Please design the rail that carries one side of the top shelf on our outdoor sensor rover. We need 4 a year.

Take the middle of the rail's centre line as datum, x along the rail. It stands between two upright posts of 30 x 30 slotted profile (8 mm slots), whose facing sides are at x = -300 and +300. A 6.5 mm hole runs through each post on the rail's centre line.

The shelf's underside lies 15 mm above the centre line and is screwed down along it about every 100 mm. At x = 0 a cross member of the same profile butts against the inner side, 15 mm from the centre line. It has an M8 thread in its end, and its screw must be tightened from outside the rack with a 5 mm hexagon key.

Worst load is 450 N downward at the middle, bumps included. The rack is sometimes rearranged.

The shelf screws, the cross member and the wish to rearrange all ask for slots, so the rail is the same 30 x 30 profile as the posts, in 6063-T6. It is sawn to 600 mm, the exact gap.

Each end is tapped M8, 20 mm deep, in the profile's core. A screw there has its head in the post's slot and is tightened through the post's 6.5 mm hole. No bracket takes up the corner under the shelf.

The cross member's screw works the same way: its head lies in this rail's inner slot. One 6.5 mm hole goes sideways through the rail at mid-length, because a 5 mm hexagon key measures 5.8 mm over its corners.

With 450 N in the middle the stress is 450 × 600 / 4 / 1,805 mm³ = 37 MPa, and the rail sags about 1.1 mm. Both are small for this alloy and for a shelf.

The part in CadQuery (millimetres):

```python
"""Top side rail. It lies along z from 0, so the brief's x = 0 is at z = 300 here; x points up and y sideways."""

import math
import cadquery as cq

BAR = 30
HALF_BAR = BAR / 2
BAR_CORNER = 2
SLOT = 8.2
LIP = 2.1
CAVITY = 16.5
CORE = 11
CORE_HOLE = 6.8
WEB = 1.6
VOID, VOID_PITCH = 3.9, 23.2
END_THREAD = 20  # M8 in a bar's end, for a centre screw whose head lies in the next bar's slot
KEY_HOLE = 6.5  # lets the hexagon key through to that head
RACK_L = 660
SIDE_L = RACK_L - 2 * BAR


def profile(length):
    shoulder = CAVITY / 2 + WEB / math.sqrt(2)
    floor = CORE / 2 - WEB / math.sqrt(2)
    half = [(HALF_BAR, SLOT / 2), (HALF_BAR - LIP, SLOT / 2), (HALF_BAR - LIP, CAVITY / 2), (shoulder, CAVITY / 2), (CORE / 2, floor)]
    slot = cq.Workplane("XY").polyline(half + [(x, -y) for x, y in reversed(half)]).close().extrude(length)
    voids = cq.Workplane("XY").rarray(VOID_PITCH, VOID_PITCH, 2, 2).rect(VOID, VOID).extrude(length)
    core_hole = cq.Workplane("XY").circle(CORE_HOLE / 2).extrude(length)

    body = cq.Workplane("XY").rect(BAR, BAR).extrude(length).edges("|Z").fillet(BAR_CORNER)
    for i in range(4):
        body = body.cut(slot.rotate((0, 0, 0), (0, 0, 1), 90 * i))
    return body.cut(voids).cut(core_hole)


length = SIDE_L
d = KEY_HOLE

end_hole = cq.Workplane("XY").circle(4).extrude(END_THREAD)
key_hole = cq.Workplane("XZ", origin=(0, 0, length / 2)).circle(d / 2).extrude(HALF_BAR, both=True)

result = (
    profile(length)
    .cut(end_hole)
    .cut(end_hole.translate((0, 0, length - END_THREAD)))
    .cut(key_hole)
)
```
